The coloured panel on the back of a toy quadcopter is what a buyer sees first, so it must be glossy with no visible screw or moulding scar. It lies in a bed 1.1 mm below the surface of the dark grey cover; from a datum on the floor midway between the rotors (x left, y to the tail, z up), the bed runs from y = −24.8 to 22.8, is 37.4 mm wide at y = 1 and forks round a button 6.2 mm wide that starts at y = 18.2, while the finished back must peak at z = 37.6, 40.2 and 39.5 at y = −22, 8 and 18. Screws of 1.4 × 5 mm come up through 1 mm floors whose tops are at (0, −18, 32.8) and (0, 9, 34.7), in cups 3.5 mm wide at the floor, the bed has a free notch 3.8 mm wide, open down to z = 30.2, at its right edge at y = −0.3, and 200,000 panels are needed a year.

ABS takes a high gloss from a polished cavity and can be coloured through, so the panel needs no paint. The wall is 1 mm, which leaves 0.1 mm over the bed when the outside is flush. The outline stays 0.2 mm inside the bed all round, and two tails run along the button's sides.

Two bosses, 2.8 mm at their ends, stand on the cups' floors. Each pilot hole runs about 0.3 mm into the wall. A solid boss there would shrink and leave a dimple on the glossy face. The hole alone isn't enough: at 3.2 mm the bosses' walls would be 1.05 mm thick, where a glossy 1 mm wall bears about 0.6 mm, and each would sink a faint ring into the gloss. Walls of 0.6 mm would make the bosses 2.3 mm wide, which a 1.4 mm screw may split. So I keep them at twice the screw's diameter, and run a groove 0.3 mm deep and 0.8 mm wide round each root in the panel's underside. The panel is 0.7 mm thick there and the boss's wall 0.9 mm, so the thickest spot at the root is 0.7 + 0.9² / (4 × 0.7) = 1.0 mm, like the wall itself. Without the groove, 3.2 mm bosses would make it 1.3 mm, and even walls of 0.6 mm would make it 1.1 mm.

The gate is the other possible scar. I put a pad 2.6 mm wide under the right rim, over the bed's notch, and feed the mould there from below. The stub that stays after trimming is hidden and has room, so it can't hold the panel off its bed.

The part in CadQuery (millimetres):

```python
"""Canopy."""

from math import radians, tan
import cadquery as cq

WALL = 1
BLADE_DRAFT = 0.7  # degrees, on the bosses
SHUT_DRAFT = 3  # degrees, on the sides of the gate pad
DECK_Z = 30.2
BACK = [(-42, 12, 30.7, 60), (-32, 10.4, 34.5, 58), (-22, 9.3, 37, 55), (-12, 8.5, 38.6, 46), (-2, 7.9, 39.4, 37),
        (8, 7.7, 39.6, 36), (18, 8, 38.9, 42), (29, 8.7, 37.4, 51), (41, 9.4, 35.3, 52)]
BACK_CROWN, FLANK_BULGE, BACK_BASE_Z = 0.6, 0.02, 24.5
CANOPY_PLAN = [(0, -24.6, 0), (9.3, -23.6, 1), (11, -22.4, 1), (11.6, -17.4, 0), (12.8, -11.5, 0), (15.6, -6.5, 0), (18, -2.6, 0),
               (18.5, 1.2, 0), (16.8, 5.1, 0), (14.3, 8.8, 0), (12.3, 14.5, 0), (11.3, 20.6, 1), (8.5, 22.6, 1), (5.8, 21.7, 1), (4.4, 15.6, 1), (0, 15.6, 0)]
GATE_PAD_X = -16.9
GATE_PAD_Y = -0.3
GATE_PAD_W = 2.6
GATE_PAD_Z = 30.9
SCREW_SHORT = 5
PILOT_D = 1.1
CLEAR_D = 1.6
BOSS_D = 2.8
TIP_ROOM = 0.5
GROOVE_W, GROOVE_DEPTH = 0.8, 0.3  # round the bosses' roots, so that they don't sink the glossy face
CANOPY_SCREWS = [(0, -18, 32.8), (0, 9, 34.7)]  # with the height of the boss's end


def rib(x, y, width, length, z0, z1, draft=BLADE_DRAFT):
    """A block that has the given size at z0 and narrows toward z1, or widens if the draft is negative."""
    lean = abs(z1 - z0) * tan(radians(draft))
    return (
        cq.Workplane("XY", origin=(x, y, z0))
        .rect(width, length)
        .workplane(offset=z1 - z0)
        .rect(width - 2 * lean, length - 2 * lean)
        .loft(ruled=True)
    )


def post(x, y, diameter, z0, z1, draft=BLADE_DRAFT):
    """A round boss that has the given diameter at its end z1 and widens toward its root z0."""
    root = diameter / 2 + abs(z1 - z0) * tan(radians(draft))
    way = cq.Vector(0, 0, 1 if z1 > z0 else -1)
    return cq.Workplane(obj=cq.Solid.makeCone(root, diameter / 2, abs(z1 - z0), cq.Vector(x, y, z0), way))


def pilot(x, y, z, depth):
    """The hole for a screw that enters at z and goes up, with its lead-in."""
    lead_in = cq.Solid.makeCone(CLEAR_D / 2, PILOT_D / 2, 0.3, cq.Vector(x, y, z), cq.Vector(0, 0, 1))
    return (
        cq.Workplane("XY", origin=(x, y, z))
        .circle(PILOT_D / 2)
        .extrude(depth + TIP_ROOM)
        .union(cq.Workplane(obj=lead_in))
    )


def symmetric(half, inset):
    """The corners of an anticlockwise outline, given by one half, moved inward."""
    ring = half + [(-x, y, corner) for x, y, corner in half[::-1] if x]
    moved = []
    for before, (x, y, corner), after in zip(ring[-1:] + ring[:-1], ring, ring[1:] + ring[:1]):
        a = cq.Vector(before[1] - y, x - before[0]).normalized()
        b = cq.Vector(y - after[1], after[0] - x).normalized()
        moved.append((cq.Vector(x, y) + (a + b) * (inset / (1 + a.dot(b))), corner))
    return moved


def outline(half, inset, workplane):
    """A symmetric wire: lines, arcs and splines run from corner to corner."""
    ring = symmetric(half, inset)
    corners = [k for k, (_, corner) in enumerate(ring) if corner]
    first = ring[corners[0]][0]
    chain = workplane.moveTo(first.x, first.y)
    for start, end in zip(corners, corners[1:] + [corners[0] + len(ring)]):
        run = [ring[k % len(ring)][0] for k in range(start, end + 1)]
        if (run[1] - run[0]).cross(run[-1] - run[0]).Length < 1e-6:
            chain = chain.lineTo(run[-1].x, run[-1].y)
        elif len(run) == 3:
            chain = chain.threePointArc(run[1], run[2])
        else:
            chain = chain.spline(run)
    return chain.close()


def back(depth):
    """The arched back with its two flanks, or what lies that far under its skin."""
    sections = []
    for y, x, z, slope in BACK:
        fall = z - BACK_BASE_Z
        run = fall / tan(radians(slope))
        belly = (x + run / 2 + FLANK_BULGE * fall, z - fall / 2 + FLANK_BULGE * run, 0)
        half = [(x + run, BACK_BASE_Z, 1), belly, (x, z, 1), (0, z + BACK_CROWN, 0)]
        sections.append(outline(half, depth, cq.Workplane("XZ", origin=(0, y, 0))).val())
    return cq.Workplane(obj=cq.Solid.makeLoft(sections))


def canopy_prism(inset):
    return outline(CANOPY_PLAN, inset, cq.Workplane("XY", origin=(0, 0, DECK_Z - 2))).extrude(16)


def make_canopy():
    gate_pad = rib(GATE_PAD_X - 2, GATE_PAD_Y, 4, GATE_PAD_W, GATE_PAD_Z, GATE_PAD_Z + 3, -SHUT_DRAFT)
    room = back(WALL).cut(gate_pad)
    canopy = back(0).intersect(canopy_prism(0)).cut(room)

    boss_limit = back(WALL / 2)
    groove_limit = back(WALL - GROOVE_DEPTH)
    for x, y, z in CANOPY_SCREWS:
        boss = post(x, y, BOSS_D, DECK_Z + 12, z).intersect(boss_limit)
        # the bosses fill the grooves' middles
        groove = post(x, y, BOSS_D + 2 * GROOVE_W, z, DECK_Z + 12).intersect(groove_limit)
        canopy = canopy.cut(groove).union(boss).cut(pilot(x, y, z, SCREW_SHORT - WALL + GROOVE_DEPTH))
    return canopy


result = make_canopy()
```
